A robot's gripper rolls on a hollow spindle. This piece holds the spindle's front bearing above the housing's base and also carries a small camera's stand.

Heights are from the spindle's axis:
- Bearing 20 x 32 x 7 mm; it arrives from the front, already on its spindle.
- Base plate's top at -66.25 mm, with two 3 mm dowels standing 6 mm proud, 19.6 mm to each side.
- A 32 mm motor runs lengthwise through this place, centred at -50 mm.
- Housing walls are 46 mm apart inside, with M4 screws through each at -39 and -53 mm.
- The housing's roof, at -33.7 mm, has an opening 41.6 mm wide and 15.7 mm long.
- Camera stand at +31 mm, with M4 screws 11 mm to each side.
- Radial load on the bearing: 600 N with bumps.

40 a year, for outdoor use.

The motor lies exactly where a post under the bearing would stand, so the block straddles it. An arch 33 mm wide clears the motor by 0.5 mm and leaves two legs of 6.25 mm. At the lower side screws, where they are weakest, they carry 600 N over 109 mm², under 6 MPa.

The outline is laser-cut from 12.7 mm 6061 plate. It is 45.5 mm wide between the housing's walls and 39.6 mm above, to pass the roof's opening. A laser edge isn't true enough to set the spindle's height, so the feet are milled and the bearing's seat is bored from them.

The seat is 32.03 mm, open to the front and 7 mm deep. The bearing slides in on its spindle and is held with retaining compound. Behind it a 28 mm passage leaves a 2 mm shoulder for the outer ring only.

Dowel holes in the feet locate the block. M4 threads in its sides take the housing's screws, and two in the top take the camera's stand.

CAD program (CadQuery, mm):

```python
"""Front block."""

import cadquery as cq

T6 = 6.35
T13 = 12.7
PITCH = {3: 0.5, 4: 0.7, 5: 0.8, 6: 1, 8: 1.25, 10: 1.5, 14: 1.5}  # metric threads, coarse but for M14
BEARINGS = {"6004": (20, 42, 12, 27), "6801": (12, 21, 5, 14.9), "6804": (20, 32, 7, 23.8), "3903": (17, 30, 10, 21.2), "6902": (15, 28, 7, 19.2)}  # bore, outside, width, inner ring
SLIPS = {3: 3.03, 4: 4.03, 6: 6.03, 8: 8.03}
CASE_H = 34.925
CASE_WALL = 2.4
BASE_TOP = -66.25
BASE_LOW, CASE_TOP = BASE_TOP - T6, BASE_TOP + CASE_H
BLOCK_W = 39.6
BLOCK_FOOT = 45.5
FRONT_BLOCK_TOP = 31
FRONT_BLOCK_SIDE = (-39, -53)
FRONT_DOWEL = 6
FRONT_DOWELS = (-19.6, 19.6)
MODULE = 1
PINION_TEETH = 18
IDLER_TEETH = 26
WHEEL_TEETH = 30
IDLER_Z = -MODULE * (WHEEL_TEETH + IDLER_TEETH) / 2
PINION_Z = IDLER_Z - MODULE * (IDLER_TEETH + PINION_TEETH) / 2
STAND_SCREWS = (-11, 11)


def tapped(size, depth):
    """Blind thread along -X; the tap drill goes three pitches further."""
    core, floor = round(size - PITCH[size], 1) / 2, depth + 3 * PITCH[size]
    return (
        cq.Workplane("XY")
        .polyline([(0, 0), (0, size / 2), (-depth, size / 2), (-depth, core), (-floor, core), (-floor - 0.6 * core, 0)])
        .close()
        .revolve(360, (0, 0, 0), (1, 0, 0))
    )


def blind(d, depth):
    """Hole along X that ends in the drill's point."""
    return (
        cq.Workplane("XY")
        .polyline([(0, 0), (0, d / 2), (depth, d / 2), (depth + 0.3 * d, 0)])
        .close()
        .revolve(360, (0, 0, 0), (1, 0, 0))
    )


FRONT_SEAT = (BEARINGS["6804"][1] + 0.03, BEARINGS["6804"][2])  # the bearing slides in on its spindle, with retaining compound
FRONT_PASSAGE = 28

# A bearing block's face: x is up, the claw's axis is the origin.
foot = (
    cq.Workplane("XY", origin=(BASE_TOP, 0, 0))
    .box(CASE_TOP - CASE_WALL - 0.3 - BASE_TOP, BLOCK_FOOT, T13, centered=(False, True, False))
    .edges("|Z and >X")
    .fillet(0.5)
)
front = (
    cq.Workplane("XY", origin=(BASE_TOP, 0, 0))
    .box(FRONT_BLOCK_TOP - BASE_TOP, BLOCK_W, T13, centered=(False, True, False))
    .edges("|Z and >X")
    .fillet(1)
    .union(foot)
)

# The front block straddles the roll motor
arch = (
    cq.Workplane("XY")
    .moveTo(BASE_LOW, -16.5)
    .lineTo(PINION_Z, -16.5)
    .threePointArc((PINION_Z + 16.5, 0), (PINION_Z, 16.5))
    .lineTo(BASE_LOW, 16.5)
    .close()
    .extrude(T13)
)
front = front.cut(arch)

# Bearing seat with a lead-in, and the passage behind it
seat_r, seat_depth = FRONT_SEAT[0] / 2, FRONT_SEAT[1]
bore = (
    cq.Workplane("XZ")
    .polyline([
        (0, 0),
        (seat_r + 0.5, 0),
        (seat_r, 0.5),
        (seat_r, seat_depth),
        (FRONT_PASSAGE / 2, seat_depth),
        (FRONT_PASSAGE / 2, T13),
        (0, T13),
    ])
    .close()
    .revolve(360, (0, 0, 0), (0, 1, 0))
)
front = front.cut(bore)

for y in STAND_SCREWS:
    front = front.cut(tapped(4, 11).translate((FRONT_BLOCK_TOP, y, T13 / 2)))
for y in FRONT_DOWELS:
    front = front.cut(blind(SLIPS[3], FRONT_DOWEL + 0.7).translate((BASE_TOP, y, T13 / 2)))

# Side holes, through both legs into the arch
side_holes = (
    cq.Workplane("XZ")
    .pushPoints([(x, T13 / 2) for x in FRONT_BLOCK_SIDE])
    .circle(4 / 2)
    .extrude(BLOCK_FOOT, both=True)
)
front = front.cut(side_holes)

result = front
```
